- Joins a servo's case to the bar of a fork that lies along its long side, in a robot's hips and ankles.
- Datum: the servo's shaft axis at its middle plane; x toward the tail, y to the side where the fork sits, z along the shaft.
- Case: x -10.5 to 30.5, y ±10.5, flat lands at z ±13. M2 holes in both lands at y 8, x -7.5 and 27.5. A raised deck, 16 mm wide with round ends, stands 2 mm over each land, and plugs are pulled out through it on one side.
- Fork bar: 33 × 16 mm, long side along x, centred on the case. Two 2.6 mm tapping screws, 14 mm apart, enter it from the servo's side; their heads are 2.15 mm high.
- Load: 1.37 N m about an axis along x, or as much about the servo's shaft.
- 3,200 a year.

The bracket has to reach both lands and leave the decks open, so a channel bent from one flat blank does it. I take 1.5 mm aluminium 5052-H32, cut by laser.

The channel is 26.3 mm wide inside, 0.15 mm a side over the case, for the brake's scatter. Four screws draw it tight. Their holes are 2.4 mm because a bend lies between them and the other cheek's. The cheeks are cut round the deck with 0.4 mm of play, which leaves an ear at each corner and a free way for the plugs.

Web and case stand 3.2 mm apart, room for the 2.15 mm heads of the fork's screws.

The stall torque about x bends the web most. Half of it, 685 N mm, goes to each cheek. Across the line of the two screw holes that is 685 / (35.4 × 1.5² / 6) = 52 MPa. Close to the screws I expect about 100 MPa, still to be tested, against 193 MPa at yield.

CAD program (FreeCAD, mm):

```python
"""Side bracket."""

import FreeCAD as App
import Part
from FreeCAD import Vector

NOSE, TAIL, SERVO_W = 10.5, 30.5, 21        # from the shaft to each end of the case, and its width
SERVO_MID = (TAIL - NOSE) / 2
LAND = 13
DECK_W = 16
HOLE_IN, HOLE_Y = 3, 8                      # M2 holes on 35 x 16, on both faces
NOSE_HOLES = [(HOLE_IN - NOSE, y) for y in (-HOLE_Y, HOLE_Y)]
TAIL_HOLES = [(TAIL - HOLE_IN, y) for y in (-HOLE_Y, HOLE_Y)]
COLLAR = 16.5
CLEAR_26 = 2.8
LOOSE_M2 = 2.4                              # where a bend lies between the holes
SHEET, BEND_R = 1.5, 1.5                    # a stalled servo bends the webs to about 100 MPa, of 193 at yield
PLAY = 0.4                                  # round the servos' decks
EAR_PLAY = 0.15
BASE_SCREW_X = 7
WEB_GAP = 3.2                               # between a servo and a bracket's web, for screw heads
CHANNEL = LAND + EAR_PLAY
SIDE_WEB = SERVO_W / 2 + WEB_GAP
EAR = WEB_GAP + 2 * HOLE_IN                 # from the inside of a web to the end of its ears
Y = Vector(0, 1, 0)
Z = Vector(0, 0, 1)


def deck(play=PLAY):
    """The outline of a servo's deck, in the servo's frame."""
    r = DECK_W / 2 + play
    x = 2 * SERVO_MID
    return Part.Face(Part.Wire([
        Part.LineSegment(Vector(0, -r, 0), Vector(x, -r, 0)).toShape(),
        Part.Arc(Vector(x, -r, 0), Vector(x + r, 0, 0), Vector(x, r, 0)).toShape(),
        Part.LineSegment(Vector(x, r, 0), Vector(0, r, 0)).toShape(),
        Part.Arc(Vector(0, r, 0), Vector(-r, 0, 0), Vector(0, -r, 0)).toShape(),
    ]))


def ears(x0, x1, y0, y1):
    """A cheek that lies on a servo's lands and clears its deck, in the servo's frame."""
    height = 2 * COLLAR
    cheek = Part.makeBox(x1 - x0, y1 - y0, height, Vector(x0, y0, -COLLAR))
    cheek = cheek.cut(deck().translated(Z * -COLLAR).extrude(Z * height))
    corners = [e for e in cheek.Edges
               if abs(e.CenterOfMass.y - y0) < 1e-4 and abs(e.BoundBox.ZLength - height) < 1e-3]
    return cheek.makeFillet(0.9, corners)


def rod(d, start, way, length):
    """A cylinder from a point along a direction: a hole that lies across the piece."""
    return Part.makeCylinder(d / 2, length, start, way)


def side_channel():
    """A channel over a servo's long side (+y), with an ear at each corner, in the servo's frame."""
    edge = SIDE_WEB - EAR
    length = NOSE + TAIL
    outside = CHANNEL + SHEET
    channel = Part.makeBox(length, EAR + SHEET, 2 * outside, Vector(-NOSE, edge, -outside))
    channel = channel.cut(Part.makeBox(length, EAR, 2 * CHANNEL, Vector(-NOSE, edge, -CHANNEL)))
    for y, radius in ((SIDE_WEB + SHEET, BEND_R + SHEET), (SIDE_WEB, BEND_R)):
        bends = [e for e in channel.Edges
                 if abs(e.CenterOfMass.y - y) < 1e-4 and abs(e.BoundBox.XLength - length) < 1e-3]
        channel = channel.makeFillet(radius, bends)
    channel = channel.common(ears(-NOSE, TAIL, edge, 2 * SIDE_WEB))
    for x, y in (NOSE_HOLES[1], TAIL_HOLES[1]):
        channel = channel.cut(rod(LOOSE_M2, Vector(x, y, -COLLAR), Z, 2 * COLLAR))
    return channel


bracket = side_channel()
for x in (-BASE_SCREW_X, BASE_SCREW_X):
    bracket = bracket.cut(rod(CLEAR_26, Vector(SERVO_MID + x, SIDE_WEB, 0), Y, SHEET))

result = bracket
Part.show(result)
```
